An underwater thruster needs a shroud that also ties it to the vehicle. The datum is the inlet plane, on the propeller's axis. The propeller is 76 mm across; its 40 mm hub ends 34.2 mm behind the inlet, and the water should close behind it without a dead pocket. A motor base stands in the inlet on four arms at right angles, each 8 mm wide, 1.5 to 12 mm deep in and reaching 44 mm from the axis. Each arm takes a 2.9 mm tapping screw from outside, 6 mm in. The vehicle's flat seat is 51 mm from the axis, in line with one arm, and offers four M3 screws on a 19 mm square centred 26 mm in. Thrust is 35 N either way and torque 0.5 N m. It stays in sea water, and 80 are needed a year, with no tooling.

Eighty a year without a mould means printing, and PA12 powder needs no draft or supports. That allows nozzle, mounting pad and tail cone in one piece.

The bore is 78 mm, which leaves 1 mm round the blades, and flares at the inlet. Outside, the ring tapers from 97 mm, with 5.5 mm of wall at the tail. Four slots in the inlet, 8.6 mm wide, take the arms; screws through the wall hold them, with their heads sunk.

A 32 mm long cone starts 1.8 mm behind the hub and closes the flow. Its four struts, 2.6 mm thick, stand between the arms' directions. The cone is hollow and open toward the hub, so loose powder falls out and it floods instead of holding pressure.

The pad is 30 mm square, with holes for melted-in M3 inserts. Thrust at 51 mm tips it with 1,785 N mm, or 1,785 / 19 / 2 = 47 N on an insert. The torque tips it sideways and adds 500 / 19 / 2 = 13 N, so the worst insert takes 60 N.

The model, in OpenSCAD:

```openscad
// Duct. The tail cone and its four struts are printed in one with the nozzle

$fn = 96;
eps = 0.01;

DUCT_D = 97;
DUCT_BORE = 78;
DUCT_L = 45;
DUCT_TAIL_D = 87;
HUB_D = 40;
CONE_Z = 36;
CONE_L = 32;
PAD_R = 51;
PAD_Z = 26;
PAD_SCREWS = 9.5;
ARM_TIP = 44;
ARM_BLOCK = [8, 12];
ARM_SCREW_Z = 6;
FOOT = 32;

function grid(x, y) = [for (i = [-1, 1], j = [-1, 1]) [i * x, j * y]];

function unit(v) = v / norm(v);

// The points of an arc of radius r in the corner p of a counterclockwise convex outline.
function arc(before, p, after, r, steps = 12) =
    let (
        u = unit(before - p),
        v = unit(after - p),
        half = acos(u * v) / 2,
        centre = p + unit(u + v) * r / sin(half),
        start = atan2(u[0], -u[1]),
        sweep = 180 - 2 * half
    )
    [for (i = [0 : steps])
        let (a = start + sweep * i / steps)
        centre + r * [cos(a), sin(a)]];

// Corners are [x, y] or [x, y, radius].
module outline(corners) {
    n = len(corners);
    xy = [for (c = corners) [c[0], c[1]]];
    polygon([
        for (i = [0 : n - 1])
            each len(corners[i]) == 2
                ? [xy[i]]
                : arc(xy[(i + n - 1) % n], xy[i], xy[(i + 1) % n], corners[i][2])
    ]);
}

// The hole goes into the face at z = 0, against z.
module hole(d, depth) {
    translate([0, 0, -depth])
        cylinder(d = d, h = depth + eps);
}

module pad_face() {
    translate([PAD_R, 0, PAD_Z])
        rotate([0, 90, 0])
            children();
}

module arm_screws() {
    for (a = [0, 90, 180, 270])
        rotate([0, 0, a])
            translate([DUCT_D / 2 - 2, 0, ARM_SCREW_Z])
                rotate([0, 90, 0])
                    children();
}

// Half section of a cone whose flank leaves the cylinder smoothly; point is the slope at its tip.
module ogive(d, base, tip, straight, point, steps = 64) {
    p0 = [d / 2, base + straight];
    p3 = [0, tip];
    reach = norm(p3 - p0) / 3;
    p1 = p0 + 1.1 * reach * [0, 1];
    p2 = p3 - 0.9 * reach * unit([-1, point]);
    polygon(concat(
        [[0, base], [d / 2, base]],
        [for (i = [0 : steps])
            let (t = i / steps, s = 1 - t)
            s * s * s * p0 + 3 * s * s * t * p1 + 3 * s * t * t * p2 + t * t * t * p3]
    ));
}

module nozzle() {
    rotate_extrude($fn = 192)
        outline([
            [DUCT_BORE / 2, DUCT_L],
            [DUCT_BORE / 2, 9, 14],
            [43.5, 0, 1.5],
            [DUCT_D / 2, 0, 2.5],
            [DUCT_D / 2, 20, 60],
            [DUCT_TAIL_D / 2 + 1, DUCT_L, 1.5]
        ]);
}

module pad() {
    depth = PAD_R - DUCT_BORE / 2 - 0.5;
    pad_face()
        translate([0, 0, -depth])
            linear_extrude(depth)
                offset(r = 5)
                    square(FOOT - 2 - 2 * 5, center = true);
}

module struts() {
    translate([0, 0, CONE_Z + 1])
        linear_extrude(DUCT_L - CONE_Z - 1.5)
            for (angle = [45, 135])
                rotate(angle)
                    square([DUCT_BORE + 3, 2.6], center = true);
}

module cone_hollow() {
    rotate_extrude()
        polygon([
            [0, CONE_Z - eps],
            [HUB_D / 2 - 2.5, CONE_Z - eps],
            [HUB_D / 2 - 2.5, CONE_Z + 9],
            [10, CONE_Z + 20],
            [0, CONE_Z + 26]
        ]);
}

module arm_slots() {
    translate([0, 0, -eps])
        linear_extrude(ARM_BLOCK[1] + eps)
            for (angle = [0, 90])
                rotate(angle)
                    square([2 * ARM_TIP + 0.2, ARM_BLOCK[0] + 0.6], center = true);
}

difference() {
    union() {
        nozzle();
        pad();
        rotate_extrude()
            ogive(HUB_D, CONE_Z, CONE_Z + CONE_L, 7, 0.75);
        struts();
    }
    cone_hollow();
    arm_slots();
    arm_screws() {
        hole(3.2, 6);
        translate([0, 0, 5])
            hole(6.2, 5);
    }
    pad_face()
        for (point = grid(PAD_SCREWS, PAD_SCREWS))
            translate(point)
                hole(4, 7);
}
```
